Two upright plates carry the tilting drive of a drone's spray lance, and stand on a level plate; all are 3 mm thick. Each upright is held by three corner pieces 33 mm apart along its foot. M4 screws come through both plates from their far sides, where there is room for heads but not for nuts on the near side; their axes lie 13 mm from the corner, in the level plate and in the upright. A gear and a servo leave 25 mm of height above the level plate. At the drive's peak of 42 N m, an end corner piece is pulled up with about 320 N. Surroundings are damp. 900 a year.

With no room for nuts, the threads go into the bracket itself. A 4 mm leg gives an M4 screw more than five turns, so I start from 20 x 20 x 4 mm angle in 6063-T6. It is sawn into 14 mm lengths, then drilled and tapped in a jig. At 20 mm high it clears the gear and servo by 5 mm.

The upward pull bends the level leg between its screw and the upright. At the root that is 320 N x 9 mm = 2.9 N m over a 14 x 4 mm section, or about 77 MPa, less than half of what the alloy stands.

Both holes sit 13 mm from the heel on the middle of the length, so the piece fits either way round and on either plate. Tumbling and anodising finish it.

The part in build123d (millimetres):

```python
"""Angle bracket."""

import math
from collections import namedtuple
from build123d import *

PITCH = {2.5: 0.45, 3: 0.5, 4: 0.7, 5: 0.8, 6: 1.0, 8: 1.25}
UP = (0, 0, 1)
Bore = namedtuple("Bore", "at along d depth kind", defaults=["drill"])
BRACKET = 20
BRACKET_T = 4
BRACKET_L = 14
BRACKET_HOLE = 13


def tan(a):
    return math.tan(math.radians(a))


def half_section(outside, inside=None, plane=Plane.XZ):
    """What a turned piece is revolved from: its outside and its bore as (radius, position)."""
    inside = inside or [(0, outside[0][1]), (0, outside[-1][1])]
    with BuildSketch(plane) as sketch:
        Polygon(*outside, *inside[::-1], align=None)
    return sketch.sketch


def drill_depth(hole):
    return hole.depth + 3 * PITCH[hole.d] if hole.kind == "blind" else hole.depth


def cutters(holes):
    """The room that drills and taps take out."""
    out = []
    for hole in holes:
        r = hole.d / 2
        line = [(r, -0.5), (r, hole.depth)]
        if hole.kind == "blind":
            core = r - PITCH[hole.d] / 2
            line += [(core, hole.depth), (core, drill_depth(hole))]
        tip = line[-1][1] + (line[-1][0] / tan(59) if hole.kind == "blind" else 0)
        with BuildPart() as cutter:
            revolve(half_section(line, [(0, -0.5), (0, tip)]), Axis.Z)
        out.append(Plane(hole.at, z_dir=hole.along) * cutter.solid())
    return out


BRACKET_HOLES = [Bore((BRACKET_HOLE, 0, 0), UP, 4, BRACKET_T, "tap"), Bore((0, 0, BRACKET_HOLE), (1, 0, 0), 4, BRACKET_T, "tap")]

with BuildPart() as bracket:
    with BuildSketch(Plane.XZ):
        Polygon((0, 0), (BRACKET, 0), (BRACKET, BRACKET_T), (BRACKET_T, BRACKET_T), (BRACKET_T, BRACKET), (0, BRACKET), align=None)
    extrude(amount=BRACKET_L / 2, both=True)
    add(cutters(BRACKET_HOLES), mode=Mode.SUBTRACT)

result = bracket.part
```
